Front cross member of a washing robot's welded frame. x from the middle, y forward, z up from the glass.

- Span x ±350, between bay plates ending at y 315 and a front face at y 345; top at z 110.
- Brush head: 100 N, centred 110 mm ahead of M8 bolts in both ends. They screw into 8 mm steel caps, separate parts that are let into the ends and welded.
- Side rails: M6 bolts right through, x ±337, z 71 and 92.
- Rear face: M5 belt-tensioning screws, 180 N each, x ±185 and ±337, z 50; sensor cables in 12 mm grommets, x ±100, z 82.
- Front face: the head presses at x ±320, z 54, 165 N each; three hinges at x 0 and ±180, M3 screws 11 mm to either side, z 101.75.
- Motor cable right through in 16 mm grommets, x 140, z 77.
- Top: M4 screws at x ±230 and ±312, y 330; x ±188, y 324.
- Upright M12 sensors, 55 mm long, from z 14 at x ±290, y 330; M4 screws 17 mm to either side.
- Wet; 300 a year.

The head hangs ahead of the ends and twists the member, so I want a closed section. A 30 × 90 × 2 mm steel box tube, sawn to 700 mm, fills the given depth and sees under 1 MPa of shear from that twist. A folded channel would be far softer in torsion.

The hollow also houses the sensors: 26 mm of clear width takes an M12 nut, and each body enters through a 21 mm window in the bottom.

A 2 mm wall is too thin to tap, so all M3, M4 and M5 screws go into blind rivet nuts. Their holes are 0.3 mm over the shank to leave room for paint. The M6 bolts pass through both walls in 6.6 mm holes.

Water will get in, so three 10 mm holes in the bottom drain the tube. They also let primer in and out when the welded frame is dipped. All holes are drilled in a jig.

The model, in build123d:

```python
"""Front tube. The origin is its middle, which lies at y 330 and z 65 in the brief; the axes run the same way."""

from build123d import *

HALF_WIDTH, HALF_LENGTH = 350, 345
TUBE_W, TUBE_H, TUBE_WALL, TUBE_R = 30, 90, 2, 4
FRAME_Z = 65
DECK_Z = FRAME_Z + TUBE_H / 2
TUBE_Y = HALF_LENGTH - TUBE_W / 2
INNER_X, INNER_T = 200, 3  # track side of the bay plates, and their thickness
BAY_X = INNER_X - INNER_T
TUBE_DRAIN_D, TUBE_DRAIN_X = 10, (-328, 0, 328)  # they also let the primer in and out
RAIL_BOLT_X = 337
FRONT_BOLT_Z = (71, 92)
RIVET_NUT = {3: (5, 9), 4: (6, 10), 5: (7, 11), 6: (9, 15)}  # shank and length
RIVET_HOLE = {d: round(shank + 0.3, 1) for d, (shank, _) in RIVET_NUT.items()}  # 0.1 over the shank once primer and powder are on
CLEAR = {3: 3.4, 4: 4.5, 5: 5.5, 6: 6.6, 8: 9}
AXLE_Z = 50
JACK_OFFSET = 12
DECK_SCREW_X = (230, 312)
SKIRT_Z = 112.5
COVER_SCREW_X = 188
COVER_SCREW_Y = (100, 324)
HINGE_HOLE_X = 11
HINGE_HOLE_Z = 9.5
HINGE_Z = (DECK_Z + SKIRT_Z) / 2
COVER_HINGE_X = (-180, 0, 180)
BRUSH_CABLE_X = 140
BRUSH_CABLE_Z = 77
SENSOR_X = 290
SENSOR_CABLE_Z = 82
FRONT_GROMMET_X = 100
SENSOR_SCREW_SPAN = 34
SENSOR_WINDOW_D = 21
SMALL_GROMMET = (3.6, 12, 17)
LARGE_GROMMET = (8.2, 16, 21)
UP = (0, 0, 1)
DOWN = (0, 0, -1)
FORWARD = (0, 1, 0)
BACK = (0, -1, 0)
RIGHT = (1, 0, 0)
SIDES = (-1, 1)


def at(x, y, z, axis=UP, x_dir=None):
    """A place whose z axis points along axis."""
    return Location(Plane((x, y, z), x_dir=x_dir or (FORWARD if axis[0] else RIGHT), z_dir=axis))


def row(count, pitch):
    return [(k - (count - 1) / 2) * pitch for k in range(count)]


def holes(d, depth, spots, axis=UP):
    with Locations(*[at(*spot, axis) for spot in spots]):
        Hole(d / 2, depth)


def box_tube(length, height, wall):
    with BuildPart() as part:
        with BuildSketch(Plane.YZ):
            RectangleRounded(TUBE_W, height, TUBE_R)
            RectangleRounded(TUBE_W - 2 * wall, height - 2 * wall, TUBE_R - wall, mode=Mode.SUBTRACT)
        extrude(amount=length / 2, both=True)
    return part.part


def cross_tube(bolt_z, hinge_x, grommet_x):
    """The tube with its holes for rails, hinges, sensors, deck screws and drains; +y is the front face."""
    face, top = TUBE_W / 2, TUBE_H / 2
    with BuildPart() as part:
        add(box_tube(2 * HALF_WIDTH, TUBE_H, TUBE_WALL))
        holes(RIVET_HOLE[4], TUBE_WALL, [(s * x, 0, top) for s in SIDES for x in DECK_SCREW_X])
        holes(CLEAR[6], TUBE_W, [(s * RAIL_BOLT_X, face, z - FRAME_Z) for s in SIDES for z in bolt_z], FORWARD)
        holes(RIVET_HOLE[3], TUBE_WALL, [(x + s * HINGE_HOLE_X, face, HINGE_Z - HINGE_HOLE_Z - FRAME_Z) for x in hinge_x for s in SIDES], FORWARD)
        holes(SMALL_GROMMET[1], TUBE_WALL, [(s * grommet_x, -face, SENSOR_CABLE_Z - FRAME_Z) for s in SIDES], BACK)
        holes(SENSOR_WINDOW_D, TUBE_WALL, [(s * SENSOR_X, 0, -top) for s in SIDES], DOWN)
        holes(RIVET_HOLE[4], TUBE_WALL, [(s * SENSOR_X + dx, 0, -top) for s in SIDES for dx in row(2, SENSOR_SCREW_SPAN)], DOWN)
        holes(TUBE_DRAIN_D, TUBE_WALL, [(x, 0, -top) for x in TUBE_DRAIN_X], DOWN)
    return part.part


face = TUBE_W / 2
with BuildPart() as part:
    add(cross_tube(FRONT_BOLT_Z, COVER_HINGE_X, FRONT_GROMMET_X))
    holes(RIVET_HOLE[4], TUBE_WALL, [(s * COVER_SCREW_X, COVER_SCREW_Y[1] - TUBE_Y, TUBE_H / 2) for s in SIDES])
    holes(RIVET_HOLE[5], TUBE_WALL, [(s * x, -face, AXLE_Z - FRAME_Z) for s in SIDES for x in (RAIL_BOLT_X, BAY_X - JACK_OFFSET)], BACK)  # for the jack screws
    holes(LARGE_GROMMET[1], TUBE_W, [(BRUSH_CABLE_X, face, BRUSH_CABLE_Z - FRAME_Z)], FORWARD)

result = part.part
```
